Design the cylinder of a small piston pump for NLGI 2 grease, working at up to 352 bar and from -20 to 60 °C. We build 2,000 a year, one in each pump.

All positions are distances from the pump shaft's axis.
- Piston: stem 5.99 mm, no seal rings, 39.5 mm long overall. The face that the cam pushes travels from 15.5 to 24.5 mm. Grease enters from the bowl around the cylinder, and the last 5 mm of stroke must pump.
- Return spring: 15 mm outside, 1.6 mm wire, seated at 50 mm. It must stay on when the unit is pulled out.
- Check ball: 7 mm, with a 6.5 mm spring behind it.
- Holder: M14 x 1 socket, mouth at 71 mm, floor at 82 mm, with a copper washer 8 x 12 x 1 on the floor.

For more output, holder and cylinder are set 1.5 mm further in. Everything passes through a 20.5 mm hole.

A piston without rings seals only by its fit, so the 6 mm bore is honed to leave 0.01 mm of play. I turn the barrel from 16MnCr5 and case-harden it against wear, but stop short of the M14 x 1 thread, whose thin crests would turn brittle.

It is 43 mm long. A 4 mm inlet crosses it 19 mm from the inner end, so the piston shuts it at 21 mm and pumps until 26 mm. The inlet goes through two flats, 14 mm across, where the drill starts square and a spanner can hold.

At 30 mm the bore opens into an 8.5 mm chamber, and the ball seals on that edge. It dips to 28.3 mm. Set further in, the piston reaches 27.5 mm and still clears it by 0.8 mm.

The 11 mm nose clears the spring's coils, and a 12.1 mm seat grips the last ones. The thinnest wall, 12.4 mm outside the chamber, sees 35.2 x (6.2² + 4.25²) / (6.2² - 4.25²) = 98 MPa.

CAD program (OpenSCAD, mm):

```openscad
// Element barrel. z = 0 is its inner end, 38 mm from the pump shaft's axis; z points outward, to the holder.

$fn = 96;

M14F = [14, 1];  // diameter, pitch
PISTON_D = 6;
// the return spring's end coils grip a seat on piston and barrel, so the element comes out whole
COIL_SEAT_D = 12.1;
COIL_SEAT_L = 3;
COIL_LEAD = 1;
BARREL_L = 43;
NOSE_D = 11;
NOSE_L = 12;
BARREL_D = 16;
INLET_AT = 19;
INLET_D = 4;
SEAT_AT = 30;
CHAMBER_D = 8.5;
BARREL_FLATS = [14, 8];  // for a spanner: across, wide
DRILL_ANGLE = 118;
eps = 0.01;

COIL_SEAT = [[NOSE_D, COIL_SEAT_L], [COIL_SEAT_D, COIL_SEAT_L - COIL_LEAD], [COIL_SEAT_D, 0]];  // diameter, height above the shoulder

BARREL_THREAD = [BARREL_L - 9, BARREL_L - 3];
PILOT_D = 12.4;

module rod(d, start, end) {
    translate([0, 0, start])
        cylinder(d = d, h = end - start);
}

// Stands on the z = 0 plane, with the lead at its top.
module coil_seat() {
    rotate_extrude()
        polygon([[0, 0], [0, COIL_SEAT_L], for (p = COIL_SEAT) [p[0] / 2, p[1]]]);
}

// Drills down from z = 0; depth is that of the full diameter.
module drill(d, depth) {
    point = d / 2 * tan(90 - DRILL_ANGLE / 2);
    rotate_extrude()
        polygon([[0, eps], [0, -depth - point], [d / 2, -depth], [d / 2, eps]]);
}

module barrel() {
    across = BARREL_FLATS[0];
    wide = BARREL_FLATS[1];

    difference() {
        union() {
            rod(NOSE_D, 0, NOSE_L);
            translate([0, 0, NOSE_L]) mirror([0, 0, 1]) coil_seat();
            rod(BARREL_D, NOSE_L, BARREL_THREAD[0] - 2);
            rod(PILOT_D, BARREL_THREAD[0] - 2, BARREL_L);
            rod(M14F[0], BARREL_THREAD[0], BARREL_THREAD[1]);
        }

        // spanner flats
        for (a = [0, 180])
            rotate([0, 0, a])
                translate([across / 2, -BARREL_D, INLET_AT - wide / 2])
                    cube([BARREL_D, 2 * BARREL_D, wide]);

        // piston bore
        rod(PISTON_D, -eps, BARREL_L + eps);

        // chamber
        translate([0, 0, BARREL_L])
            drill(CHAMBER_D, BARREL_L - SEAT_AT - 0.75);

        // inlet, through both walls
        translate([0, 0, INLET_AT])
            rotate([0, 90, 0])
                cylinder(d = INLET_D, h = BARREL_D, center = true);
    }
}

barrel();
```
